The rotor of a drone's open outrunner motor turns on this shaft at up to 7,500 rpm, in salt spray. Heights count from the underside of the lower bearing. Two 4 x 9 x 4 bearings sit at 0 to 4 and 25.8 to 29.8 mm; their inner rings must slide on, because a spring washer above them takes up the play. A 0.5 mm shim lies under the lower one, and there is 2.5 mm of room below zero. The rotor's bell has a 4.00 mm bore from 31 to 36.5 and must be fixed for good. Above it sits a propeller adapter with a 4 mm bore, which is screwed to the bell and comes off for service; a recess in its underside, 7.5 mm across and 1 mm deep, leaves room for a clip on the shaft. The propeller pulls up with 24 N, and a quick tilt of the craft adds a gyroscopic moment of 0.43 N m. Retaining clips are DIN 6799, size 3.2. We make 12,000 a year.

Three fits on one nominal 4 mm decide this shaft. The journal is 3.99, so the bearings slide on. The seat for the bell is 4.02, a press of 0.02. The top is 3.96 and runs up to 43 mm, so the adapter is centred but lifts off. The shaft is pressed into the bell from below, so the seat's upper end goes in first. A sharp corner there would stand 0.01 a side over the bell's bore and shave it. A lead-in 0.3 mm long, at about 10 degrees to the axis, brings that end down to 3.91 and leaves 5.2 mm of full seat.

The worst stress is at the upper bearing: 430 N mm on a 3.99 mm section gives 69 MPa, which is low for hardened steel. The adapter is screwed to the bell, so the propeller's torque doesn't pass through the shaft.

Two grooves, 3.2 mm across at the bottom and 0.65 wide, take the clips. The lower clip carries the 24 N through the shim; that is 3 MPa in the groove's section. The upper one secures the bell. The end at -2.1 stays inside the room below.

420 stainless can be hardened and resists the spray better than plain steel, though salt pits it in time. Ends, grooves and lead-in are turned first, then the blank is hardened and the three diameters ground.

CAD program (CadQuery, mm):

```python
"""Motor shaft."""

import cadquery as cq

TUBE_TOP = 29.8
SHIM, WAVE_WASHER = 0.5, (4.4, 5.4, 0.7)  # the washer preloads the bearings and takes up 0.3 either way
ADAPTER_Z = 36.5
SHAFT_D, SHAFT_JOURNAL, SHAFT_PRESS, SHAFT_PILOT, SHAFT_LOW, SHAFT_TOP = 4, 3.99, 4.02, 3.96, -2.1, 43
SHAFT_LEAD_IN = (3.91, 0.3)  # diameter at the press seat's upper end, and length; it starts the seat in the bell's bore
CLIP_GROOVE = 3.2
CLIP_T = 0.6
BELL_FLOOR = TUBE_TOP + SHIM + WAVE_WASHER[2]


def shaft_rounds():
    """Diameter, from and to of the journal, the press seat and the adapter's pilot."""
    return [(SHAFT_JOURNAL, SHAFT_LOW, BELL_FLOOR), (SHAFT_PRESS, BELL_FLOOR, ADAPTER_Z - SHAFT_LEAD_IN[1]), (SHAFT_PILOT, ADAPTER_Z, SHAFT_TOP)]


def make_ring(bore, d, h):
    return cq.Workplane("XY").circle(d / 2).circle(bore / 2).extrude(h)


shaft = cq.Workplane(
    obj=cq.Solid.makeCone(
        SHAFT_PRESS / 2, SHAFT_LEAD_IN[0] / 2, SHAFT_LEAD_IN[1], pnt=cq.Vector(0, 0, ADAPTER_Z - SHAFT_LEAD_IN[1])
    )
)
for d, low, high in shaft_rounds():
    shaft = shaft.union(cq.Workplane("XY", origin=(0, 0, low)).circle(d / 2).extrude(high - low))
shaft = shaft.faces("<Z or >Z").edges().chamfer(0.3)
for z in (-SHIM - CLIP_T - 0.05, ADAPTER_Z):
    shaft = shaft.cut(make_ring(CLIP_GROOVE, SHAFT_D + 1, CLIP_T + 0.05).translate((0, 0, z)))

result = shaft
```
